The solar panel of a toy space station stands on a short post that turns in the deck and lets the panel's head tilt.

Datum: the deck's surface on the post's axis, z up, mm.

- Deck socket: a bore from 7.2 at the top to 6.8 at z -19.1, where its tube ends in free space.
- The head has a spherical cup, 7.8 across, centred at z 21.7. It closes sideways in two halves, and its lip lies 53° from straight down.
- A 6 x 1 rubber ring provides friction between post and cup, and needs about 15 % squeeze.
- The head tilts 12° each way and turns freely.
- Friction loads the post with up to 25 N mm.
- It is pushed in by hand, turns stiffly and does not pull out in play.
- 100,000 a year.

At the top, the cup asks for a ball of 7.6 mm. The neck is 5 mm, which takes up 41° of the ball's underside and leaves 12° to the cup's lip. A groove with a 6.1 mm floor holds the ring. From floor to cup is 0.85 mm, which squeezes the 1 mm cord by about 15 %.

The neck's section is about 12 mm³, so 25 N mm gives only 2 MPa. Below it the post swells to 9.6 mm, and its shoulder stands on the deck.

The foot has a solid-sided 7 mm shank for the first 6 mm, then two prongs that stand 0.3 mm wider than the bore's end. Barbs spring out below the tube.

ABS is injection moulded, parted along the axis. A core from the foot hollows the thick body and meets the slits at both ends, which hold its pin.

The part in CadQuery (millimetres):

```python
"""Mast. Its shoulder stands on z = 0."""

from math import atan2, cos, radians, sin, tan
import cadquery as cq

DRAFT, RIB_DRAFT = 1.0, 0.6
PRELOAD, PRONG_SEAT, PRONG_SLIT = 0.3, 1.6, 1.2  # the prongs of a swivel stand this much wider than their seat, and bear on this length
BARB, BARB_L = 0.3, 2.4
BARB_PLAY = 0.3  # end play between a barb and the back of its seat, so that it always springs out
PLAY = 0.2
MAST_SEAT_Z = 57.8
MAST_D = 9.6
MAST_SHOULDER_Z, MAST_NECK_D, MAST_BLEND = 70.3, 5, 6
MAST_SWIVEL = (7, 6, 11.5)
MAST_CORE = (4, 1.8)
BALL_Z = 79.5
BALL_D = 7.6
BALL_SLIT = (1, 6)
RING_CORD = 1
GLAND_W = 1.4
BALL_GROOVE_D = 6.1


def lean(height, angle=DRAFT):
    return height * tan(radians(angle))


def slit(end, width, depth):
    """A springing slit along y, cut along z from the end of a peg, this deep."""
    return (
        cq.Workplane("XZ")
        .center(0, end)
        .slot2D(2 * depth, width, 90)
        .extrude(MAST_D / 2, both=True, taper=-DRAFT)
    )


def shank_r(swivel, depth):
    return swivel[0] / 2 - lean(depth, RIB_DRAFT)


def socket_depth(swivel):
    return swivel[1] + swivel[2] + PRONG_SEAT


def swivel_peg(swivel):
    """It points down from z = 0: a solid shank, then two long prongs that spring along x.
    Land and barb are oval, so that only their crowns touch the seat, and the barb's square ledge springs out behind it."""
    _, solid, prong = swivel
    seat, end = solid + prong, socket_depth(swivel) + BARB_PLAY
    land, across = shank_r(swivel, seat) + (PLAY + PRELOAD) / 2, shank_r(swivel, end) - 0.15
    rounds = [(depth, shank_r(swivel, depth), shank_r(swivel, depth)) for depth in (0, solid)]
    ovals = [(seat - 1, shank_r(swivel, seat - 1), across), (seat, land, across), (end, land, across), (end + 0.02, land + BARB, across),
             (end + 0.4, land + BARB, across), (end + BARB_L, across - 0.1, across - 0.3)]
    sections = [
        cq.Wire.makeEllipse(rx, ry, cq.Vector(0, 0, -depth), cq.Vector(0, 0, 1), cq.Vector(1, 0, 0))
        for depth, rx, ry in rounds + ovals
    ]
    peg = cq.Workplane(obj=cq.Solid.makeLoft(sections, True))
    return peg.cut(slit(-end - BARB_L, PRONG_SLIT, end + BARB_L - solid))


def mast_core():
    """The hollow of the mast, from the slit of its foot up to that of its ball, so that its core pin is held at both ends."""
    foot, shoulder_z, top = -socket_depth(MAST_SWIVEL) - BARB_L - 1, MAST_SHOULDER_Z - MAST_SEAT_Z, BALL_Z - MAST_SEAT_Z - 1
    wide, narrow = (d / 2 for d in MAST_CORE)
    return (
        cq.Workplane("XZ")
        .polyline([(0, foot), (wide, foot), (wide - lean(shoulder_z - foot, RIB_DRAFT), shoulder_z), (narrow, shoulder_z + 3),
                   (narrow - lean(top - shoulder_z), top), (0, top)])
        .close()
        .revolve(360, (0, 0, 0), (0, 1, 0))
    )


ball_z, ball_r, r, neck_r = BALL_Z - MAST_SEAT_Z, BALL_D / 2, MAST_D / 2, MAST_NECK_D / 2
neck, shoulder = (neck_r, ball_z - (ball_r ** 2 - neck_r ** 2) ** 0.5), (r, MAST_SHOULDER_Z - MAST_SEAT_Z)

# the blend of the shoulder starts and ends this far from its corner
turn = atan2(shoulder[0] - neck[0], neck[1] - shoulder[1])
setback = MAST_BLEND * tan(turn / 2)
blend_end = (shoulder[0] - setback * sin(turn), shoulder[1] + setback * cos(turn))

body = (
    cq.Workplane("XZ")
    .moveTo(0, 0)
    .lineTo(r, 0)
    .lineTo(r, shoulder[1] - setback)
    .tangentArcPoint(blend_end, relative=False)
    .lineTo(*neck)
    .threePointArc((ball_r, ball_z), (0, ball_z + ball_r))
    .close()
    .revolve(360, (0, 0, 0), (0, 1, 0))
)

groove_r, mouth = BALL_GROOVE_D / 2, (GLAND_W + PLAY) / 2
floor = mouth - lean(RING_CORD, 10)
groove = (
    cq.Workplane("XZ")
    .polyline([(groove_r, ball_z - floor), (groove_r + RING_CORD, ball_z - mouth),
               (groove_r + RING_CORD, ball_z + mouth), (groove_r, ball_z + floor)])
    .close()
    .revolve(360, (0, 0, 0), (0, 1, 0))
)

result = (
    body.cut(groove)
    .union(swivel_peg(MAST_SWIVEL))
    .cut(mast_core())
    .cut(slit(ball_z + ball_r, *BALL_SLIT))
)
```
